- A shelf in an underwater vehicle that carries a float on top and a thruster below. The same piece serves at the port bow and, turned half round, at the starboard quarter.
- Datum: x from the vehicle's centre plane, y from the float's middle towards amidships.
- Side plate at x = 180, with three M5 screws at y = 50, −5 and −60, 6 mm above the shelf's underside.
- Housing saddle under it: one M5 thread at x = 84.5, at y = −29 at the bow and y = 1 at the quarter.
- Thruster foot under it: M3 threads on a 15 mm square, turned 45°, centred on x = 140, y = 6.
- Float: an open-bottomed shell with 1.2 mm walls, x = 76 to 178.5, 140 long, filled by a rigid foam core that rests on the shelf; tied down, to be kept from sliding.
- Loads: thrust of 23 N, 50 mm below; 200 N aft at the saddle screw when the vehicle is hauled by its tether.
- 20 a year.

Screws arrive from above and from the side, which makes a thick slab simpler than a bent sheet. PETG printed flat gives 12 mm of depth, enough for heat-set M5 inserts in the outboard edge, and its layers run in the direction those screws pull.

A 2 mm raised middle fits inside the float's shell with 0.3 mm to spare and locates it. Screw heads must stay below the float, so they sink into counterbores. That leaves 7 mm of plastic under the thruster's heads and 6.6 mm under the saddle's.

The thrust tips the foot with 23 × 50 = 1,150 N mm, or 38 N on each of two screws. The 200 N haul on the saddle screw makes 200/(5 × 6.6) = 6 MPa of bearing pressure, even without friction. Both saddle holes are in every piece, so one print serves both corners.

The model, in OpenSCAD:

```openscad
// Left shelf.

$fn = 96;

CLEAR_3 = 3.4;  // clearance holes, ISO 273
CLEAR_5 = 5.5;
INSERT_5 = 10;  // length of a heat-set insert, whose hole is 1 over its thread
INSIDE = 180;  // from the centre plane to a side plate
ROW_Y = [70, 125, 180];
SADDLE_T = 10;
SADDLE_SCREW_X = 84.5;
SHELF_T = 12;
SHELF_PAD = 2;  // raised middle that locates the shell
FLOAT_X = [76, 178.5];
FLOAT_Y = 120;
FLOAT_L = 140;
FLOAT_R = [16, 11];  // upright edges, inboard and outboard
FLOAT_WALL = 1.2;  // a skin on the rigid core
CORE_PLAY = 0.3;
UPPER_FRONT = -154;
UPPER_REAR = 124;
SADDLE_Y = [UPPER_FRONT + SADDLE_T / 2, UPPER_REAR - SADDLE_T / 2];
THRUSTER_AT = [140, 114];
TOE_IN = 45;
FOOT_HOLES = 15;

FOOT_GRIP = 7;  // of the shelf under a thruster screw
SADDLE_GRIP = 6.6;
hand = 1;

top = SHELF_T + SHELF_PAD;
eps = 0.01;

module float_plan(inset = 0, outboard = FLOAT_X[1], outboard_r = FLOAT_R[1]) {
    x0 = FLOAT_X[0] + inset;
    x1 = outboard - inset;
    y = FLOAT_L / 2 - inset;
    r0 = FLOAT_R[0] - inset;
    r1 = outboard_r - inset;
    hull()
        for (side = [-1, 1]) {
            translate([x0 + r0, side * (y - r0)]) circle(r0);
            translate([x1 - r1, side * (y - r1)]) circle(r1);
        }
}

// A through hole from the top face, with a counterbore that leaves grip under the head
module screw_hole(d, head_r, grip) {
    translate([0, 0, -eps]) cylinder(h = top + 2 * eps, d = d);
    translate([0, 0, grip]) cylinder(h = top - grip + eps, r = head_r);
}

difference() {
    union() {
        linear_extrude(SHELF_T) float_plan(outboard = INSIDE, outboard_r = 4);
        linear_extrude(top) float_plan(FLOAT_WALL + CORE_PLAY);
    }

    for (y = ROW_Y)
        translate([INSIDE + eps, hand * (FLOAT_Y - y), SHELF_T / 2])
            rotate([0, -90, 0])
                cylinder(h = INSERT_5 + 3 + eps, d = 5 + 1);

    translate([THRUSTER_AT[0], hand * (FLOAT_Y - THRUSTER_AT[1]), 0])
        rotate(TOE_IN)
            for (x = [-1, 1], y = [-1, 1])
                translate([x * FOOT_HOLES / 2, y * FOOT_HOLES / 2, 0])
                    screw_hole(CLEAR_3, 3.2, FOOT_GRIP);

    for (y = SADDLE_Y)
        translate([SADDLE_SCREW_X, hand * (FLOAT_Y - abs(y)), 0])
            screw_hole(CLEAR_5, 5.4, SADDLE_GRIP);
}
```
